A toy dog's lithium cell lies in a bay in its belly. This part closes the bay. We need 100,000 a year.

Lengths run back from the opening's front edge, depths down from the bay's roof.
- Opening in the 1.5 mm belly panel: 61.5 x 32 mm, corners R3. Along the centreline the panel's outer face is about 11.5 mm down at half the opening's length and 10 mm at either end, and the door continues its curve.
- Ahead of the opening the bay runs on for 10 mm behind the panel. There, 6 mm off the middle, the panel's inner face is about 8 mm down, and a plug fills the upper 5.7 mm.
- Boss on the centreline at 54.5 mm: end 4.4 mm down, 1.9 mm pilot for a 2.3 mm tapping screw.
- Cell from 7.7 to 49.7 mm, 7 mm thick, with a 1.5 mm foam pad below that should be squeezed to 1 mm.
- It opens only with a tool, and the fastener stays with the door.

One screw at the rear is enough if the front edge hooks in. Two tabs, 5 mm wide and 1.4 mm thick, reach 2 mm past the opening's edge, in the narrow room between plug and panel. The door tilts in, tabs first.

I mould it in ABS, 1.5 mm thick on the belly's own curve, with 0.3 mm of gap all round. Two ribs, 1.4 mm thick and 34 mm long, rise to 8 mm below the roof and press the pad to 1 mm, so the cell doesn't rattle and can still swell.

The screw sits in a cup whose floor is 1.6 mm thick and lands on the boss. The hole in it is 1.9 mm, smaller than the 2.3 mm thread. A screw with a 1.6 mm waist cuts through once, then turns freely and can't fall out. The gate goes on a tab's tip, where it is hidden.

The model, in build123d:

```python
"""Battery door. X runs back, with the opening's front edge at -35; Z runs up from the seam between the torso's two shells, with the bay's roof at -32.6."""

import math
from functools import cache
from build123d import *

DRAFT = 1.5
CORE_DRAFT = 0.7
PLAY = 0.1
FAR = 70
SHELL_SCREW, SMALL_SCREW = (2.6, 2.05, 2.9, 5.4, 5.6), (2.3, 1.8, 2.6, 4.9, 5.0)
SEAT = 3.0
TUBE_WALL = 1.4
TORSO = tuple((x, -w, x, w, up, down, n, m, 0) for x, w, up, down, n, m in (
    (-91.5, 0, 0, 0, 2.5, 2.2), (-90, 12, 15.5, 9, 2.6, 2.2), (-84, 22.5, 27.5, 19.5, 2.8, 2.2), (-74.5, 31, 35, 29, 3, 2.3), (-60, 35.3, 40, 36.5, 3, 2.4),
    (-45, 35.3, 39.5, 40, 2.9, 2.5), (-30, 33.5, 35.5, 41.5, 2.6, 2.5), (-16, 31.5, 27, 42.5, 2.6, 2.5), (0, 30.5, 22.5, 42.5, 2.6, 2.6), (16, 31.5, 25.5, 42, 2.7, 2.6),
    (34, 34.3, 31, 40, 2.9, 2.6), (52, 35.5, 33.5, 36, 3, 2.6), (66, 33.5, 31, 29, 3, 2.6), (76, 26.5, 23, 20, 2.8, 2.5), (81, 15.5, 13, 11, 2.6, 2.4), (83, 0, 0, 0, 2.5, 2.4)))
PANEL = ((-89, 0), (-88, 7.5), (-83.5, 14), (-72, 19.5), (-50, 22), (-20, 22), (5, 21.8), (30, 21), (48, 16), (55, 7), (56, 0))
PANEL_THICK = 1.5
BAY_ROOF = -32.6
DOOR, DOOR_TABS, DOOR_SCREW, DOOR_SEAT = (-35, 26.5, 16), (6, -6), (19.5, 0), -38.6
CELL, CELL_X = (42, 25, 7), -6.3  # lithium polymer 702540
CELL_PAD_ROOM = 1.0


def tan(degrees):
    return math.tan(math.radians(degrees))


def mirrored(points):
    """A half outline followed by its mirror image across the first axis."""
    return (*points, *((a, -b) for a, b in points[::-1] if b))


def peg(at, z0, z1, d, draft=0.0):
    """A round post, d across at z0, that widens by the draft toward z1."""
    base, high = Plane((*at[:2], z0), x_dir=(1, 0, 0), z_dir=(0, 0, z1 - z0)), abs(z1 - z0)
    return Solid.make_cone(d / 2, d / 2 + high * tan(draft), high, base) if draft else Solid.make_cylinder(d / 2, high, base)


def brick(x0, x1, y0, y1, z0, z1, draft=0.0):
    """A block with these sides at z0 that widens by the draft toward z1."""
    (x0, x1), (y0, y1) = sorted((x0, x1)), sorted((y0, y1))
    if not draft:
        return Solid.make_box(x1 - x0, y1 - y0, abs(z1 - z0), Plane((x0, y0, min(z0, z1))))
    return taper(((x0, y0), (x1, y0), (x1, y1), (x0, y1)), z0, z1, draft)


def shifted(points, by, closed=True):
    """The points moved square to their line: outward, on an outline that runs anticlockwise."""
    out, count = [], len(points)
    for k, point in enumerate(points):
        ways = [(Vector(points[(i + 1) % count]) - Vector(points[i % count])).normalized() for i in (k - 1, k) if closed or 0 <= i < count - 1]
        mean = (ways[0] + ways[-1]).normalized()
        out.append((point[0] + by * mean.Y / mean.dot(ways[0]), point[1] - by * mean.X / mean.dot(ways[0])))
    return tuple(out)


def outline(points, z=0.0, smooth=False, corner=0.0):
    spots = [Vector(*p, z) for p in points]
    if smooth:
        return Face(Wire([Edge.make_spline(spots, periodic=True)]))
    face = Face(Wire.make_polygon(spots))
    return face.fillet_2d(corner, face.vertices()) if corner else face


def prism(points, z0, z1, smooth=False, corner=0.0):
    return Solid.extrude(outline(points, z0, smooth, corner), (0, 0, z1 - z0))


def taper(points, z0, z1, draft, corner=0.0):
    """A prism on an anticlockwise outline that widens by the draft toward z1."""
    grow = abs(z1 - z0) * tan(draft)
    ends = outline(points, z0, corner=corner), outline(shifted(points, grow), z1, corner=corner and corner + grow)
    return Solid.make_loft([end.outer_wire() for end in ends], ruled=True)


def height(solid, at, side):
    """How far from the seam a shell's surface lies over a point."""
    return max(side * p.Z for p, _ in solid.find_intersection_points(Axis((*at[:2], 0), (0, 0, side))))


def blend(rows, count):
    """Rows at even steps on smooth curves through the given ones; a row without height is a rounded tip."""
    steps = [max(math.dist(a[0:2], b[0:2]), math.dist(a[2:4], b[2:4]), *(math.hypot(math.dist(a[0:2], b[0:2]) / 2 + math.dist(a[2:4], b[2:4]) / 2, a[i] - b[i]) for i in (4, 5))) for a, b in zip(rows, rows[1:])]
    rates = [[(v - u) / h for u, v in zip(a, b)] for a, b, h in zip(rows, rows[1:], steps)]
    slopes = [[(p * k + q * h) / (h + k) for p, q in zip(a, b)] for a, b, h, k in zip(rates, rates[1:], steps, steps[1:])]

    def tip(row, rate):
        x, y = (rate[0] - rate[2]) / 2, (rate[1] - rate[3]) / 2
        return rate if row[4] else [x, y, -x, -y, rate[4], rate[5], 0, 0, 0]

    slopes = [tip(rows[0], rates[0]), *slopes, tip(rows[-1], rates[-1])]
    first, last, out = 1.5 * (not rows[0][4]), sum(steps) - 1.5 * (not rows[-1][4]), []
    for i in range(count):
        s, k = first + (last - first) * i / (count - 1), 0
        while k < len(steps) - 1 and s > steps[k]:
            s, k = s - steps[k], k + 1
        t, h = s / steps[k], steps[k]
        out.append([(1 + 2 * t) * (1 - t) ** 2 * a + t * (1 - t) ** 2 * h * p + t * t * (3 - 2 * t) * b + t * t * (t - 1) * h * q for a, b, p, q in zip(rows[k], rows[k + 1], slopes[k], slopes[k + 1])])
    return out


def arch(row, side, count=16):
    """Points of one row's section on one side of the seam; it leans in from the seam, for draft."""
    ax, ay, bx, by = row[:4]
    high, full, half = row[4 + (side < 0)], row[6 + (side < 0)], math.hypot(bx - ax, by - ay) / 2
    lean, pinch, points = 2 * tan(DRAFT) * high / half, row[8] * (side < 0), []
    for k in range(count + 1):
        c, s = -math.cos(math.pi * k / count), math.sin(math.pi * k / count) * (0 < k < count)
        r = (abs(c) ** full + s**full) ** (-1 / full)
        up = r * s
        u = r * c * (1 - lean * up) * (1 - pinch * up * up * (3 - 2 * up))
        points.append(Vector((ax + bx + u * (bx - ax)) / 2, (ay + by + u * (by - ay)) / 2, side * high * up))
    return points


@cache
def net(rows, side):
    """The points of a skin, and the outward direction at each."""
    grid = [arch(row, side) for row in blend(rows, 26)]
    last, top = len(grid) - 1, len(grid[0]) - 1

    def normal(i, k):
        j = 1 if i == 0 else -1
        along = grid[i + 1][k] - grid[i - 1][k] if 0 < i < last else (grid[i + j][k] * 4 - grid[i][k] * 3 - grid[i + 2 * j][k]) * j
        across = grid[i][k + 1] - grid[i][k - 1] if 0 < k < top else Vector(0, 0, -side if k else side)
        return along.cross(across).normalized()

    way = math.copysign(1, normal(last // 2, top // 2).Z * side)
    return grid, [[normal(i, k) * way for k in range(top + 1)] for i in range(last + 1)]


@cache
def skin(rows, side, depth=0.0):
    """The solid between the seam and the surface that lies so deep under the skin."""
    grid, normals = net(rows, side)
    wires = []
    for i, (line, ways) in enumerate(zip(grid, normals)):
        points = [p - n * depth for p, n in zip(line, ways)]
        if i in (0, len(grid) - 1):
            square = (points[-1] - points[0]).cross(Vector(0, 0, 1)).normalized()
            points = [p - square * (p - points[0]).dot(square) for p in points]
        wires.append(Wire([Edge.make_spline(points, parameters=list(range(len(points)))), Edge.make_line(points[-1], points[0])]))
    return Solid.make_loft(wires)


def wells(spots, side, depth=0.0, seat=SEAT, screw=SHELL_SCREW):
    """The wells for screw heads; with a depth, what surrounds them so far into the plastic."""
    return [peg(at, side * (seat - depth), side * FAR, screw[3] + 2 * min(depth, TUBE_WALL), CORE_DRAFT) for at in spots]


def rectangle(x0, x1, half):
    return ((x0, -half), (x1, -half), (x1, half), (x0, half))


@cache
def belly_layer():
    """The layer over the belly from which the dark panel and its door are cut."""
    return (skin(TORSO, -1, -PLAY - PANEL_THICK) & prism(mirrored(PANEL), -2, -FAR, smooth=True)) - skin(TORSO, -1, -PLAY)


def door_tabs():
    under = -height(skin(TORSO, -1), (DOOR[0] - 2, abs(DOOR_TABS[0]) + 2.5), -1)
    return [brick(DOOR[0] - 2, DOOR[0] + 3, y - 2.5, y + 2.5, under, under + 1.4) for y in DOOR_TABS], under


(tabs, under), gap, floor = door_tabs(), 3 * PLAY, BAY_ROOF - CELL[2] - CELL_PAD_ROOM
inside = skin(TORSO, -1, -PANEL_THICK / 2)
with BuildPart() as door:
    add(belly_layer() & prism(rectangle(DOOR[0] + gap, DOOR[1] - gap, DOOR[2] - gap), -20, -FAR, corner=3))
    # the tabs' roots, two ribs under the cell's pad and the screw's cup
    roots = [brick(DOOR[0] + gap - PLAY, DOOR[0] + 3, y - 2.5, y + 2.5, under + 0.7, -FAR) for y in DOOR_TABS]
    ribs = [brick(CELL_X - 17, CELL_X + 17, y - 0.7, y + 0.7, floor, -FAR) for y in DOOR_TABS]
    add([*(part & inside for part in (*roots, *ribs, *wells([DOOR_SCREW], -1, 1.6, -DOOR_SEAT, SMALL_SCREW))), *tabs])
    # the screw cuts its way through this hole once; its waist then turns freely there, and its thread keeps it in the door
    add([*wells([DOOR_SCREW], -1, 0, -DOOR_SEAT, SMALL_SCREW), peg(DOOR_SCREW, DOOR_SEAT - 1, DOOR_SEAT + 3, SMALL_SCREW[1] + PLAY)], mode=Mode.SUBTRACT)

result = door.part
```
